A drone's arm is gripped by a slit ring, and an M3 threaded rod across the ring pulls it shut. I need the piece that goes on each end of that rod. The crew tightens and frees it with fingers alone; one is locked on the rod and held while the other is turned.

It bears on a flat aluminium cheek with a 3.4 mm hole for the rod. The hole's centre is only 4.8 mm from the cheek's lower edge. The rod can be cut to any length. Expect outdoor use and frequent handling. Each aircraft has twelve, so 480 a year.

Fingers need diameter and the cheek allows little, so the knob has two. The head is 13 mm across and knurled. The neck is 8 mm across, so its 4 mm radius bears wholly on the cheek, whose edge is 4.8 mm away. The neck is 2.5 mm long and holds the head off the cheek, where fingertips can get round it.

Some 0.3 N m from the fingers pulls the M3 rod with about 0.3 / (0.2 × 0.003) = 500 N. Over the neck's face, outside the 3.4 mm hole, that is 12 MPa, which marks neither part.

The thread runs right through all 8 mm, so either end can be the locked one and the same knob fits both sides. It is turned, knurled, tapped and parted from 6061-T6 bar, with 0.5 mm chamfers on the head for the hand, then anodised.

The model, in OpenSCAD:

```openscad
// Pinch knob. A knurled M3 nut.

$fn = 96;

LEAD_IN = 0.5;
KNOB_D = 13;
KNOB_H = 8;
KNOB_NECK_D = 8;
KNOB_NECK_H = 2.5;
BORE_D = 3;

KNOB_SIDE = [
    [KNOB_NECK_D / 2, 0],
    [KNOB_NECK_D / 2, KNOB_NECK_H],
    [KNOB_D / 2 - LEAD_IN, KNOB_NECK_H],
    [KNOB_D / 2, KNOB_NECK_H + LEAD_IN],
    [KNOB_D / 2, KNOB_H - LEAD_IN],
    [KNOB_D / 2 - LEAD_IN, KNOB_H]
];

module knob() {
    rotate_extrude()
        polygon(concat([[BORE_D / 2, 0]], KNOB_SIDE, [[BORE_D / 2, KNOB_H]]));
}

knob();
```
